A camera gimbal of about 75 g hangs from this plate, which itself hangs on four rubber dampers under a drone's nose. In mm: origin on the yaw axis, at the face the damper balls touch; y aft, z up.

- Dampers at (±18.8, −19.3) and (±18.8, 34.4): neck 6.4 across and 1.2 long, collar 9.2 below it, both with a 4.4 bore; pushed in by hand
- Yaw motor below, base face at z −3.1: 17 across, three M1.6 holes at radius 6.2, the first aft; 3 mm cable holes on its axis and 6.4 ahead
- A cup turns below, top at z −4.3. Its 2.2 mm stop pin, 11.4 aft, rises to −2.7 and swings 33° each way
- Two 3 mm steel safety posts, 3.06 across with a knurled foot, pressed in from above at (0, −18.1) and (8, 32)
- Circuit board, 25 x 42, underside at z 0.5; 1.7 mm screws at (±10.2, −10.8) and (±10.2, 25.6)
- 40,000 a year

Low weight and many small interfaces in one piece point to a PC-ABS moulding.

The plate is a shallow tray, 3.9 high, with a 1.2 floor and a rim that stiffens it. Its underside is at −3.9, 0.4 above the turning cup. The middle is only 26 wide, and the corners spread to the four damper eyes.

Each eye has a 1.2 web at the top, matching the damper's neck, with a recess for the collar below. A slot 5.2 wide opens outward. The 6.4 neck squeezes through it, and so must the collar, which is 4.8 thick when pinched flat. Neither can slip back by itself.

The motor sits in a recess 17.1 across and 0.8 deep, which centres it under 1.3 of plastic. An arc-shaped slot gives the stop pin its swing and ends it.

The safety posts press into blind holes in 5.6 mm bosses. Four more bosses hold the circuit board 0.5 above the rim.

CAD program (build123d, mm):

```python
"""Damper plate, in the drone's coordinates: the brief's origin lies at (0, -51.4, 72.4)."""

import math
from functools import cache
from build123d import *

WALL = 1.2
DRAFT = 1.0
SMALL, LARGE = 1.7, 2.0  # thread-forming screws
PILOT = {SMALL: 1.35, LARGE: 1.6}
PASS = {1.6: 1.8, SMALL: 1.9, LARGE: 2.2}
BOSS = 3.8
PLAY = 0.2
DAMPER_X = 18.8
DAMPER_Y = (-70.7, -17)
EYE_D = 12.6
EYE_SLOT = 5.2
NECK_D = 6.4
COLLAR_D = 9.2
PLATE_Z = (68.5, 72.4)
PLATE_X = 13
PLATE_Y = (-73, -14.5)
POST_D = 3
POSTS = [(0, -69.5), (8, -19.4)]  # the rear one stands aside for the circuit board's flat cable
GIMBAL_BOARD_Z = 72.9
GIMBAL_SCREWS = [(10.2, -62.2), (10.2, -25.8)]
YAW_Y = -51.4
YAW_FACE = 61.9
GIMBAL_RANGE = {"yaw": (-30, 30), "roll": (-35, 35), "pitch": (-30, 115)}  # from straight ahead and level; pitch counts downward, and its last 25 keep the lens plumb while the nose is up
OVERRUN = 3
YAW_STOP_R = 11.4
STOP_D = 2.2
SERVO_D = 17.6
SERVO_H = 7.4
SERVO_BASE_R = 6.2
LOOM_WAY = 3  # every bore on the loom's way passes its plugs, which are 2 x 0.9 across
SIDES = (1, -1)
ADD = Mode.ADD
CUT = Mode.SUBTRACT


def slope(degrees):
    return math.tan(math.radians(degrees))


def polar(radius, degrees, centre=(0, 0)):
    return centre[0] + radius * math.cos(math.radians(degrees)), centre[1] + radius * math.sin(math.radians(degrees))


def spot(axis, a, b, h):
    return Vector({"X": (h, a, b), "Y": (a, h, b), "Z": (a, b, h)}[axis])


def both(half):
    """An outline from its half at x > 0."""
    return [*half, *((-p[0], *p[1:]) for p in reversed(half))]


def pairs(places):
    return [(side * p[0], p[1]) for p in places for side in SIDES]


def rect(a0, a1, b0, b1, r=0):
    return [(a0, b0, r), (a1, b0, r), (a1, b1, r), (a0, b1, r)]


def outline(points, h, inset=0, axis="Z"):
    """A sketch at height h: a polygon of (a, b) or (a, b, corner radius), moved in by inset."""
    flat = [Vector(*p[:2]) for p in points]
    hand = math.copysign(1, sum(a.cross(b).Z for a, b in zip(flat, flat[1:] + flat[:1])))
    corners = []
    for k, point in enumerate(points):
        come, go = (flat[k] - flat[k - 1]).normalized(), (flat[(k + 1) % len(flat)] - flat[k]).normalized()
        turn = math.atan2(come.cross(go).Z, come.dot(go))
        corner = flat[k] + Vector(0, 0, hand).cross(come + go) * (inset / (1 + come.dot(go)))
        if len(point) < 3 or not point[2]:
            corners.append([corner])
            continue
        r = max(point[2] - inset * hand * math.copysign(1, turn), 0.3)
        leg, bulge = r * math.tan(abs(turn) / 2), r / math.cos(turn / 2) - r
        corners.append([corner - come * leg, corner + (go - come).normalized() * bulge, corner + go * leg])
    corners = [[spot(axis, p.X, p.Y, h) for p in corner] for corner in corners]
    edges = []
    for corner, following in zip(corners, corners[1:] + corners[:1]):
        edges += [Edge.make_three_point_arc(*corner)] if len(corner) == 3 else []
        edges.append(Edge.make_line(corner[-1], following[0]))
    return Face(Wire(edges))


def pad(points, h0, h1, draft=0, inset=0, axis="Z", mode=ADD):
    """Extrudes an outline from h0 to h1, narrowing by the draft."""
    sketch = outline(points, h0, inset, axis)
    if not draft:
        return extrude(sketch, abs(h1 - h0), dir=spot(axis, 0, 0, h1 - h0).normalized(), mode=mode)
    return loft([sketch, outline(points, h1, inset + slope(draft) * abs(h1 - h0), axis)], ruled=True, mode=mode)


def pocket(points, h0, h1, draft=0, inset=0, axis="Z"):
    return pad(points, h0, h1, draft, inset, axis, CUT)


def peg(place, d, h0, h1, draft=0, axis="Z"):
    plane, length = Plane(spot(axis, *place[:2], h0), z_dir=spot(axis, 0, 0, h1 - h0)), abs(h1 - h0)
    return Solid.make_cone(d / 2, d / 2 - slope(draft) * length, length, plane) if draft else Solid.make_cylinder(d / 2, length, plane)


def bosses(places, d, h0, h1, draft=0, axis="Z", mode=ADD):
    """Round bosses, d across at h0."""
    return add([peg(place, d, h0, h1, draft, axis) for place in places], mode=mode)


def holes(places, d, h0, h1, draft=0, axis="Z"):
    return bosses(places, d, h0, h1, draft, axis, CUT)


def lead_ins(places, d, mouth, way, axis="Z"):
    """Chamfers 0.3 at the mouths of bores; way is the sign of the direction into them."""
    holes(places, d + 0.6, mouth, mouth + 0.35 * way, 45, axis)


def arc_bar(centre, radii, angles, h0, h1, axis="Z"):
    """The part of a ring between two radii and two angles."""
    inner, outer = ([spot(axis, *polar(r, a, centre), h0) for a in (angles[0], sum(angles) / 2, angles[1])] for r in radii)
    edges = [Edge.make_three_point_arc(*inner), Edge.make_line(inner[2], outer[2]), Edge.make_three_point_arc(*outer[::-1]), Edge.make_line(outer[0], inner[0])]
    return Solid.extrude(Face(Wire(edges)), spot(axis, 0, 0, h1 - h0))


def spun(points, degrees, centre=(0, 0)):
    c, s = math.cos(math.radians(degrees)), math.sin(math.radians(degrees))
    return [(centre[0] + p[0] * c - p[1] * s, centre[1] + p[0] * s + p[1] * c, *p[2:]) for p in points]


DAMPERS = pairs([(DAMPER_X, y) for y in DAMPER_Y])


def plate_plan():
    (front, rear), (ahead, behind) = PLATE_Y, DAMPER_Y
    return both([(DAMPER_X, front), (DAMPER_X + 1, ahead + 5), (PLATE_X, ahead + 9, 5), (PLATE_X, behind - 9, 5), (DAMPER_X + 1, behind - 5), (DAMPER_X, rear)])


def tray(back, rim, web):
    """A rimmed plate with four slotted eyes; web is the face that the dampers' balls bear on."""
    way, far = math.copysign(1, rim - back), rim if web == back else back
    into = math.copysign(1, far - web)
    pad(plate_plan(), back, rim, DRAFT)
    pocket(plate_plan(), rim, back + way * WALL, DRAFT, WALL)
    bosses(DAMPERS, EYE_D, back, rim, DRAFT)
    holes(DAMPERS, COLLAR_D + 0.4, web + into * WALL, far + into, -DRAFT)
    holes(DAMPERS, NECK_D, web - into, far)
    for x, y in DAMPERS:
        heading = math.degrees(math.atan2(math.copysign(1, y - YAW_Y), math.copysign(0.75, x)))
        pocket(spun(rect(0, 8, -EYE_SLOT / 2, EYE_SLOT / 2), heading, (x, y)), far + into, web - into, -DRAFT)


def stop_slot(name, centre, radius, pin, h0, h1, axis):
    """The arc in which an axis's stop pin runs; at 0 the pin stands at 90 degrees."""
    low, high = GIMBAL_RANGE[name]
    more = OVERRUN + math.degrees(pin / 2 / radius)
    return arc_bar(centre, (radius - pin / 2 - PLAY, radius + pin / 2 + PLAY), (90 - high - more, 90 - low + more), h0, h1, axis)


def servo_base_screws(centre, first):
    return [polar(SERVO_BASE_R, first + 120 * k, centre) for k in range(3)]


@cache
def make_damper_plate():
    low, top = PLATE_Z
    axis, seat = (0, YAW_Y), YAW_FACE + SERVO_H
    with BuildPart() as plate:
        tray(low, top, top)
        bosses([axis], SERVO_D + 2.2, low + 0.5, seat + 1.3)
        holes([axis], SERVO_D - 0.5, low - 1, seat)
        holes([axis], 4.5, low, top)
        holes(servo_base_screws(axis, 90), PASS[1.6], low, top)
        holes([polar(6.4, -90, axis)], LOOM_WAY, low, top)
        add(stop_slot("yaw", axis, YAW_STOP_R, STOP_D, low - 1, top, "Z"), mode=CUT)
        bosses(POSTS, POST_D + 2.6, low + 0.5, top)
        holes(POSTS, POST_D, low + 0.9, top + 1)
        lead_ins(POSTS, POST_D, top, -1)
        bosses(pairs(GIMBAL_SCREWS), BOSS - 0.2, GIMBAL_BOARD_Z, low + 0.5, -DRAFT)
        holes(pairs(GIMBAL_SCREWS), PILOT[SMALL], GIMBAL_BOARD_Z, low - 1)
    return plate.part


result = make_damper_plate()
```
